Five of these hold a light conduit along the top of a welding boom; with forty booms a year, that makes 200. The conduit's axis is the datum.

- The conduit is a steel tube, 25.4 mm outside. It rests on the boom's flat top, flush with the boom's side face.
- The side face has an M5 thread 29.7 mm below the axis. The wall is 4.76 mm thick.
- Roller pins pass on the conduit's other side, 33 mm from the boom's side face.
- On the side face, another bracket's edge lies 20 mm along the boom from the thread.
- The conduit carries a wire liner and a thin lead. Allow for a 100 N pull by hand.

The load is small and the space beside the conduit is tight, so a thin strip suits it better than a block. I laser-cut it from 1.52 mm DC01 sheet, 25 mm wide, and roll one end into a half hoop over the conduit.

The straight leg continues down the boom's side face, in line with the conduit's flank, so it needs no joggle. A 5.5 mm hole meets the thread, and the leg runs 9 mm past it. The strip's half width of 12.5 mm leaves 7.5 mm to the neighbouring bracket.

On the roller side the hoop reaches 26.9 mm from the boom's face, which leaves 6 mm to the passing pins. The hoop is welded to the conduit, so it cannot slide or turn, and conduit and clips go on as one piece with one M5 screw per clip.

CAD program (OpenSCAD, mm):

```openscad
// Pipe clip.

$fn = 96;

T1 = 1.52;
CLEAR_5 = 5.5;
PIPE_D = 25.4;
CLIP_W = 25;
CLIP_SCREW = 17;
eps = 0.01;

module clip_profile(r) {
    intersection() {
        difference() {
            circle(r + T1);
            circle(r);
        }
        translate([-2 * r, 0])
            square([4 * r, 2 * r]);
    }
    translate([-r - T1, -r - CLIP_SCREW - 9])
        square([T1, r + CLIP_SCREW + 9]);
}

// Its origin is on the pipe's axis.
module pipe_clip(d = PIPE_D) {
    r = d / 2;
    difference() {
        rotate([90, 0, 0])
            linear_extrude(CLIP_W, center = true)
                clip_profile(r);
        translate([-r - T1 - eps, 0, -r - CLIP_SCREW])
            rotate([0, 90, 0])
                cylinder(d = CLEAR_5, h = T1 + 2 * eps);
    }
}

pipe_clip();
```
